Each end of a motor's stator needs an insulator that carries the coil heads and keeps them off iron, rotor and housing, on a 750 V supply and at winding temperatures up to 130 °C. Measured from the axis, the iron has twelve teeth, 6 mm wide, from 21.5 to 31.5 mm, with tips that widen to 9.4 inside 23.5 mm, and a yoke from 31.5 to 36; the rotor reaches 21 mm and the housing begins at 34.4 mm. Coils fill 24.3 to 30.3 mm, and their heads rise from 6 mm above the iron at the inside to 7.6 at the outside. Slot liners stand 2.8 mm out of the iron. At the rear a ring-shaped board, 70 mm across, rests on the insulator, above temperature sensors that reach 9 mm. Yearly need: 6,000.

The part must hold wire under tension, insulate and survive heat, so it is moulded in flame-retardant PBT with 30 % glass.

Its floor repeats the outline of the teeth, 3 mm thick. That puts 3 mm between copper and the end of the iron, and the liners lap 2.8 mm into it, so no bare edge is left at the slots. The floor's upper edges along the teeth, over which the wire is pulled, are rounded by 0.5 mm, as sharp ones could cut its enamel. On the round too, copper past the end of a liner stays 2.8 mm from the iron.

On each tooth stands an inner wall, 1.5 mm thick and 8.5 high, against a coil that is 6 high there. It keeps loose turns from the rotor. The bore stands back to 21.8 mm, 0.8 clear of the rotor. An outer ring from 31.5 to 33.5 mm does the same toward the housing. It is 10.5 mm high, so a board on its rim stays 1.5 mm above the sensors.

Walls taper for release, and all of them rise the same way, so a plain two-plate mould makes the part. The sides of the floor lean in by the same 1°, which takes 0.05 mm off each side over their 3 mm; straight, they would drag in the mould round twelve slots and the bore. Walls as wide as the floor's foot would overhang its top and catch in the mould. So the outer ring is one taper from the iron to its rim, and the inner walls are 5.6 mm wide, 0.2 less on each side than the teeth.

The model, in build123d:

```python
"""Coil former. Covers the ends of the teeth; its walls keep the coil heads from the rotor and the housing."""

from build123d import *

DRAFT, LEAN = 1, 0.0175  # degrees, and what they take off a side per millimetre of height
EDGE_R = 0.5  # where the wire is pulled over the floor
STATOR_BORE = 43
YOKE_R = 31.5
TEETH, TOOTH_W, TOOTH_NECK = 12, 6, 23.5
TOOTH_TIP = [(20, 4.2), (22.1, 4.7)]
FORMER_T, FORMER_H, FORMER_WALL, FORMER_D = 3, 10.5, 1.5, 67


def level(z):
    return Plane.XY.offset(z)


def outline(corners):
    """A sketch through corners (u, v) or (u, v, radius)."""
    with BuildSketch() as sketch:
        points = [c[:2] for c in corners]
        clockwise = sum(a[0] * b[1] - a[1] * b[0] for a, b in zip(points, points[1:] + points[:1])) < 0
        Polygon(*(points[::-1] if clockwise else points), align=None)
        for u, v, *radius in corners:
            if radius and radius[0]:
                fillet(sketch.vertices().sort_by_distance((u, v, 0))[0], radius[0])
    return sketch.sketch


def turned(profile):
    """A solid of revolution about z through (radius, z)."""
    with BuildPart() as part:
        with BuildSketch(Plane.XZ):
            add(outline(profile))
        revolve(axis=Axis.Z)
    return part.part


def tooth_floor():
    """The floor over the tooth that lies along x: a neck with rounded upper edges, and the tip, whose flanks run on into the neck."""
    half, (tip_u, tip_v) = TOOTH_W / 2, TOOTH_TIP[1]
    top = half - LEAN * FORMER_T
    flank = [*TOOTH_TIP, (2 * TOOTH_NECK - tip_u, TOOTH_W - tip_v)]
    with BuildPart() as floor:
        with BuildSketch(Plane.YZ.offset(tip_u)):
            add(outline([(half, 0), (top, FORMER_T, EDGE_R), (-top, FORMER_T, EDGE_R), (-half, 0)]))
        extrude(amount=YOKE_R + 1 - tip_u)
        with BuildSketch():
            add(outline([*flank, *((u, -v) for u, v in reversed(flank))]))
        extrude(amount=FORMER_T, taper=DRAFT)
    return floor.part


with BuildPart() as former:
    # The outer ring is one taper from the iron to its rim
    lean, bore = LEAN * FORMER_H, STATOR_BORE / 2 + 0.3
    add(turned([(YOKE_R, 0), (FORMER_D / 2, 0), (FORMER_D / 2 - lean, FORMER_H), (YOKE_R + lean, FORMER_H)]))
    with PolarLocations(0, TEETH):
        add(tooth_floor())
    add(turned([(0, 0), (bore, 0), (bore + lean, FORMER_H), (0, FORMER_H)]), mode=Mode.SUBTRACT)
    with BuildSketch(level(FORMER_T)):
        with PolarLocations(TOOTH_NECK - FORMER_WALL / 2, TEETH):
            Rectangle(FORMER_WALL, TOOTH_W - 0.4)  # set back from the floor's leaning sides
    extrude(amount=FORMER_H - FORMER_T - 2, taper=DRAFT)

result = former.part
```
